Inside a router's beam, this part reaches from the carriage back over a guide to the cross drive. Datum: the carriage plate's top edge, at its rear face; x across, y back, z up.

- Plate: 15 mm thick, with M5 threads at x = ±23 and ±40 and 6 mm dowels at ±31.5.
- Drive hanger: top edge at z = -12, y = 64 to 74, 92 mm long; M5 threads at x = 0 and ±37, dowels at ±25. The drive pushes sideways with 790 N (1,700 N stalled) at y = 110, z = -108.
- Sensor on top: M3 screws at x = -80.8 and -63.3, y = 83.
- Cable chain below: M4 screws at x = 1 and 19, y = 167.
- Cables, 30 mm wide, dive forward at x = 0, ahead of y = 30.
- Room: rollers beyond x = ±48 from y = 6 to 33; the guide's top at z = -14; the roof at z = +14.

100 a year.

The drive hangs low and far back, so its thrust twists the bridge: 790 N × 106 mm = 84 N m. The cables need a 34 mm notch, which leaves two legs to take the twist.

The plate is 8 mm thick, and a keel makes it 20 mm deep between the carriage plate and the hanger. Each leg is 29 mm wide, and the pair bends with 84 N m / 63 mm = 1.3 kN over 33 mm, or about 23 MPa, and 50 MPa when stalled. A flat 8 mm plate would be almost 16 times softer there. The keel still clears the guide by 2 mm, and the 92 mm width clears each roller by 2 mm.

It is milled from 6061-T6 tooling plate, keel up. Behind the hanger it thins to 8 mm and narrows to a tail for the chain, with a side tab for the sensor.

Hanger screws are countersunk from above. Dowels, reamed with both neighbours, carry the sideways thrust.

CAD program (CadQuery, mm):

```python
"""Bridge. It lies on the top edge of the roller plate, the brief's carriage plate, at z = 0, with its keel against that plate's back at y = 29, the brief's datum; y runs back from the beam's front face."""

import cadquery as cq

SHAFT_U = 21.5
X_ROLLER = {"w": 26, "collar": (18, 6.5)}
PLATE_T = 15  # every plate that carries rollers
DOWEL_D = 6
SWITCH, SWITCH_HOLES = (40, 26, 12), (33, 17.5)  # holes: back from the sensing face, pitch
X_SWITCH_X = -72
X_SWITCH_B = 145
BEAM_WALL_B = 70
CELL_BACK = 90
BRIDGE_T, BRIDGE_KEEL, BRIDGE_HALF, WINDOW_W = 8, 12, 46, 34  # the keel deepens it from the roller plate's back to the hanger
BRIDGE_SCREW_X = (23, 40)
HANGER_T = 10
HANGER_GAP = 3
HANGER_SCREW_X = (-37, 0, 37)
HANGER_DOWEL_X = 25
X_CHAIN, X_CHAIN_B, X_CHAIN_X = (46, 28, 40, 65.5), 196, (-645, 10, -10)
SIDES = (1, -1)
X_SHAFT_B = BEAM_WALL_B - SHAFT_U
X_PLATE_B = X_SHAFT_B - X_ROLLER["w"] / 2 - X_ROLLER["collar"][1] - PLATE_T  # front face of the roller plate
CLEAR = {3: 3.4, 4: 4.5, 5: 5.5, 6: 6.6, 8: 9}


def outline(points):
    """A closed outline; a third number rounds that corner."""
    shape = cq.Sketch().polygon([p[:2] for p in points + points[:1]])
    for x, y, r in (p for p in points if len(p) > 2):
        shape = shape.reset().vertices(cq.selectors.NearestToPointSelector((x, y, 0))).fillet(r)
    return shape.reset()


END_LINK_SCREWS = (11, 29)
HANGER_B = CELL_BACK + HANGER_GAP + HANGER_T / 2
BRIDGE_SCREWS = [(s * x, X_PLATE_B + PLATE_T / 2) for s in SIDES for x in BRIDGE_SCREW_X]
BRIDGE_DOWELS = [(s * sum(BRIDGE_SCREW_X) / 2, X_PLATE_B + PLATE_T / 2) for s in SIDES]
HANGER_SCREWS, HANGER_DOWELS = [(x, HANGER_B) for x in HANGER_SCREW_X], [(s * HANGER_DOWEL_X, HANGER_B) for s in SIDES]
BRIDGE_SWITCH = [(X_SWITCH_X + s * SWITCH_HOLES[1] / 2, X_SWITCH_B - SWITCH_HOLES[0]) for s in SIDES]
BRIDGE_CHAIN = [(X_CHAIN_X[2] + x, X_CHAIN_B) for x in END_LINK_SCREWS]
KEEL_B = (X_PLATE_B + PLATE_T, HANGER_B + HANGER_T / 2)

half, notch, tab, back = BRIDGE_HALF, WINDOW_W / 2, X_SWITCH_X - SWITCH[1] / 2, X_CHAIN_B + X_CHAIN[0] / 2 - 2
profile = outline([(notch, X_PLATE_B, 2), (half, X_PLATE_B, 2), (half, 120, 8), (half - 15, 150, 8), (half - 15, back, 4), (-half + 30, back, 4), (-half + 30, 136, 8), (tab, 136, 4), (tab, 104, 4),
                   (-half, 104, 6), (-half, X_PLATE_B, 2), (-notch, X_PLATE_B, 2), (-notch, 62, 6), (notch, 62, 6)])
plate = cq.Workplane("XY", origin=(0, 0, -BRIDGE_KEEL)).placeSketch(profile).extrude(BRIDGE_KEEL + BRIDGE_T)
for start, end in ((X_PLATE_B, KEEL_B[0]), (KEEL_B[1], back)):
    plate = plate.cut(
        cq.Workplane("XY", origin=(tab, start, -BRIDGE_KEEL)).box(half - tab, end - start, BRIDGE_KEEL, centered=False)
    )
plate = (
    plate.faces(">Z").workplane(origin=(0, 0, BRIDGE_T))
    .pushPoints(BRIDGE_SWITCH).hole(3)
    .pushPoints(BRIDGE_CHAIN).hole(4)
    .pushPoints(BRIDGE_SCREWS).hole(CLEAR[5])
    .pushPoints(BRIDGE_DOWELS + HANGER_DOWELS).hole(DOWEL_D)
    .pushPoints(HANGER_SCREWS).cskHole(CLEAR[5], 2 * 1.12 * 5, 90)  # ISO 10642 heads
)

result = plate
```
